- One folding blade of a two-blade propeller that turns anticlockwise, seen from above.
- Propeller diameter: 160 mm. Each blade pivots 5.8 mm from the motor's axis, with the other blade's pivot opposite.
- Datum: the top of the pad under the pivot. The pad is 6.2 mm across and stands 2.5 mm above the motor's bell.
- The pivot screw has a 1.98 mm shank and a head 6.4 mm across and 1.3 mm high, 3.6 mm above the pad.
- The nearest arm's top lies 3.6 mm below the datum. Under the tips of the front propellers the hull's edge rises to 1.3 mm below it.
- Speed 5,700 rpm in hover, 8,000 rpm at most; a propeller must then lift 1.45 N.
- The blade is flung open by its own rotation, and folds by hand past 90 degrees.
- Outdoor use, with knocks from grass and twigs.
- 400,000 a year.

Pull, not lift, decides the root. The blade comes to about 2 g with its centre 35 mm from the motor's axis, so at 8,000 rpm (838 rad/s) it pulls 0.002 x 0.035 x 838² = 49 N. Glass-filled nylon carries that: on a root 3.5 mm thick and a 1.98 mm shank the pressure is 7 MPa.

The 3.5 mm root leaves 0.1 mm of end play under the screw's head, so the blade swings freely with the screw tight. Over the 6.2 mm pad that lets it droop 0.9 degrees. A skirt hangs 2.1 mm round the pad, and the head sits in a pocket of the 8.4 mm hub.

The tip is 74.2 mm from the pivot, which makes the 160 mm disc. The chord is widest, 19.9 mm, at 34 mm out. The blade angle falls from 20 degrees near the root to 9 at the tip, because the tip moves faster. The edges are 0.8 mm thick, so that the mould fills.

CAD program (build123d, mm):

```python
"""Blade A."""

import math
from functools import cache
from build123d import *

DRAFT = 1.0
PAD_D = 6.2
HUB_D = 8.4
HUB_H = 5
HUB_SKIRT = 2.1
ROOT_H = 3.5
PIVOT_D = 2.1
PIVOT_HEAD = (6.4, 1.3)
BLADE = [(2, 2.6, -2.6, 16, 2.2, 2.4), (7, 4.6, -4.3, 20, 2.5, 1.9), (14, 7.3, -7, 20, 2.7, 1.6), (23, 8.4, -9.6, 18.5, 2.8, 1.4),
         (34, 8.2, -11, 15.5, 2.9, 1.3), (46, 7.1, -10.6, 13, 3.2, 1.2), (57, 5.7, -8.8, 11.5, 3.6, 1.1), (66, 4.4, -6.5, 10, 4.1, 1.05),
         (74.2, 3.1, -3.2, 9, 4.5, 1)]
BLADE_EDGE, CAMBER = 0.8, 0.05      # the edges are as thin as the mould fills
CUT = Mode.SUBTRACT


def lean(height, draft=DRAFT):
    """How far a drafted wall leans in over that height."""
    return abs(height) * math.tan(math.radians(draft))


def outline(corners, z, inset=0, at=Plane.XY):
    """A closed wire through corners (x, y, radius), anticlockwise, moved in by inset. z is a height, or a function of x and y."""
    place = lambda p: at.from_local_coords((p.X, p.Y, z(p.X, p.Y) if callable(z) else z))
    points, runs = [Vector(c[0], c[1]) for c in corners], []
    for k, corner in enumerate(corners):
        a, b = (points[k] - points[k - 1]).normalized(), (points[(k + 1) % len(points)] - points[k]).normalized()
        turn = math.atan2(a.cross(b).Z, a.dot(b))
        inward = Vector(-a.Y - b.Y, a.X + b.X).normalized()
        p = points[k] + inward * (inset / math.cos(turn / 2))
        if len(corner) > 2 and corner[2]:
            r = max(corner[2] - math.copysign(1, turn) * inset, 0.2)
            t = r * math.tan(abs(turn) / 2)
            runs.append([p - a * t, p + inward * math.copysign(r / math.cos(turn / 2) - r, turn), p + b * t])
        else:
            runs.append([p])
    edges = []
    for run, after in zip(runs, runs[1:] + runs[:1]):
        if len(run) == 3:
            edges.append(Edge.make_three_point_arc(*map(place, run)))
        edges.append(Edge.make_line(place(run[-1]), place(after[0])))
    return Wire(edges)


def peg(d, x, y, z0, z1, draft=0.6, at=Plane.XY, to=None):
    """A boss or a core pin: d across at z0, narrowing toward z1 by the draft, or to that diameter."""
    base = Plane(at.from_local_coords((x, y, z0)), at.x_dir, at.z_dir * math.copysign(1, z1 - z0))
    end = d - 2 * lean(z1 - z0, draft) if to is None else to
    return Solid.make_cylinder(d / 2, abs(z1 - z0), base) if end == d else Solid.make_cone(d / 2, end / 2, abs(z1 - z0), base)


def boss(d, x, y, tip, root, at=Plane.XY):
    """A boss or a pocket that is d across at its tip and grows toward its root."""
    return peg(d, x, y, tip, root, -0.6, at)


def rod(d, x, y, z0, z1, at=Plane.XY):
    return peg(d, x, y, z0, z1, 0, at)


def turned(profile, angle=360):
    """A profile (r, z) revolved about z."""
    return Solid.revolve(Face(outline(profile, 0, 0, Plane.XZ)), angle, Axis.Z)


def blade_line(row, s):
    """The point of the mean line at s: 0 is the trailing edge, 1 the leading edge."""
    r, lead, trail, angle, z, _ = row
    v = trail + s * (lead - trail)
    return Vector(r, v, z + v * math.tan(math.radians(angle)) + CAMBER * (lead - trail) * (4 * s * (1 - s) - 0.7))


def blade_skin():
    wires = []
    for row in BLADE:
        half = lambda s: Vector(0, 0, BLADE_EDGE / 2 + (row[5] - BLADE_EDGE) / 2 * math.sin(math.pi * s ** 1.4))
        upper, lower = ([blade_line(row, k / 6) + half(k / 6) * way for k in range(7)] for way in (1, -1))
        curve = lambda points: Edge.make_spline(points, parameters=list(range(7)))
        wires.append(Wire([curve(upper), Edge.make_line(upper[-1], lower[-1]), curve(lower[::-1]), Edge.make_line(lower[0], upper[0])]))
    return Solid.make_loft(wires)


def hub_pocket():
    return boss(PIVOT_HEAD[0] + 0.2, 0, 0, ROOT_H, HUB_H + 2)


@cache
def make_blade_a():
    with BuildPart() as blade:
        r, waist = HUB_D / 2, BLADE[0][4]
        add([blade_skin(), turned([(0, -HUB_SKIRT), (r - 0.06, -HUB_SKIRT), (r, waist), (r - 0.05, HUB_H), (0, HUB_H)])])
        add([hub_pocket(), boss(PAD_D + 0.3, 0, 0, 0, -HUB_SKIRT - 1), rod(PIVOT_D, 0, 0, -1, HUB_H)], mode=CUT)
    return blade.part


result = make_blade_a()
```
